Two bearers join a model helicopter's side frames to the cage beneath. One piece must serve on either side, turned end for end. Datum: mid-length, on the frame's outer face, level with the top of the cage's cross rails; x runs lengthwise, y outboard, z up.

- The frame has 3.2 mm holes at x = ±72, z = 12.5.
- The cross rails, whose outer faces lie at x = ±158.5, have 3.1 mm holes at x = ±149, y = 11.
- On the left side a silencer clamp is screwed on from below with an M3 screw, 80 mm behind the middle, y = 11.
- On the right side two 8 mm panel sockets sit 128 and 145 mm behind the middle, z = 11, with nuts 13 mm across flats.
- In a hard landing each frame screw pushes down with 150 N.
- Yearly need: four.

The frame is upright and the cross rails are flat, so an angle joins them without a bracket. I saw 20 x 20 x 1.5 angle to 317 mm, which ends flush with the cross rails' outer faces.

The load decides the upright leg. The bearer spans 298 mm between its rivets, and the frame screws stand 77 mm in from them: 150 × 77 = 11,550 N mm. With the 3.4 mm screw hole taken out, the section modulus is about 130 mm³, which gives 89 MPa. 6063-T6 yields at 170 or more. The frame bolted to the leg keeps the angle from twisting.

Flat-leg holes at ±149 and ±80 are symmetrical, so the piece can be turned round for the other side. The two 8.2 mm socket holes are at one end only; on the left bearer they stay empty. All holes are drilled in one jig.

The part in build123d (millimetres):

```python
"""Bearer."""

import math
from build123d import *

CAGE_X = 160
CAGE_Z1 = 268
ANGLE, ANGLE_T = 20, 1.5
RAIL_X = CAGE_X - ANGLE_T
RIVET_IN = 11  # from the cage's corner to a rivet
BEARER_HOLE_Y, BEARER_SCREW_X, BEARER_SCREW_Z = 43, 72, 279
GLOW_SOCKET_AT, CHARGE_SOCKET_AT = (128, 277.5), (145, 277.5)
PLATE_T = 2
LOWER_Y = 30
LOWER_OUT = LOWER_Y + PLATE_T
CLAMP_X = 80
CUT = Mode.SUBTRACT
X, Y, Z = Vector(1, 0, 0), Vector(0, 1, 0), Vector(0, 0, 1)
SIDES = (-1, 1)


def across(axis, level):
    """The sketch plane square to an axis; its coordinates are the other two, in the order x, y, z."""
    return {"X": Plane.YZ.offset(level), "Y": Plane.XZ.offset(-level), "Z": Plane.XY.offset(level)}[axis]


def outline(corners, r=0):
    """A face through corners (u, v) or (u, v, radius)."""
    points, ends = [Vector(*c[:2]) for c in corners], []
    for k, c in enumerate(corners):
        here, a, b = points[k], points[k - 1] - points[k], points[(k + 1) % len(points)] - points[k]
        half = math.radians(a.get_angle(b)) / 2
        back = min((c[2] if len(c) > 2 else r) / math.tan(half), 0.49 * a.length, 0.49 * b.length)
        a, b = a.normalized(), b.normalized()
        ends.append((here + a * back, here + (a + b).normalized() * back * (1 - math.sin(half)) / math.cos(half), here + b * back) if back > 1e-4 else (here,))
    edges = []
    for k, arc in enumerate(ends):
        if len(arc) == 3:
            edges.append(Edge.make_three_point_arc(*arc))
        edges.append(Edge.make_line(arc[-1], ends[(k + 1) % len(ends)][0]))
    return Face(Wire(edges))


def pad(axis, sketch, start, end, mode=Mode.ADD):
    """Extrudes a sketch, or several, along an axis from start to end."""
    faces = [across(axis, min(start, end)) * f for f in (sketch if isinstance(sketch, list) else [sketch])]
    extrude(faces, abs(end - start), dir={"X": X, "Y": Y, "Z": Z}[axis], mode=mode)


def boss(axis, centres, d, start, end, mode=Mode.ADD):
    pad(axis, [Face(Wire.make_circle(d / 2, Plane((*c, 0)))) for c in (centres if isinstance(centres, list) else [centres])], start, end, mode)


def hole(axis, centres, d, start, end):
    boss(axis, centres, d, start, end, CUT)


def angle(u, v, legs, t=ANGLE_T):
    """An angle's section with its heel at (u, v) and signed legs."""
    a, b = math.copysign(t, legs[0]), math.copysign(t, legs[1])
    return outline([(u, v), (u + legs[0], v), (u + legs[0], v + b), (u + a, v + b), (u + a, v + legs[1]), (u, v + legs[1])])


def make_rail(half, rivet_in, rivet_up, flange_holes=(), d=3.1, sockets=()):
    """Along x with its heel on the axis: the upright leg on +z, the flat one on +y."""
    with BuildPart() as rail:
        pad("X", angle(0, 0, (ANGLE, ANGLE)), -half, half)
        hole("Y", [(s * (half - rivet_in), rivet_up) for s in SIDES], d, 0, ANGLE_T)
        if flange_holes:
            hole("Z", list(flange_holes), 3.1, 0, ANGLE_T)
        if sockets:
            hole("Y", sockets, 8.2, 0, ANGLE_T)
    return rail.part


holes = [(s * x, BEARER_HOLE_Y - LOWER_OUT) for s in SIDES for x in (CAGE_X - RIVET_IN, CLAMP_X)]

result = make_rail(RAIL_X, RAIL_X - BEARER_SCREW_X, BEARER_SCREW_Z - CAGE_Z1 + ANGLE_T, holes, 3.4, [(x, z - CAGE_Z1 + ANGLE_T) for x, z in (GLOW_SOCKET_AT, CHARGE_SOCKET_AT)])
```
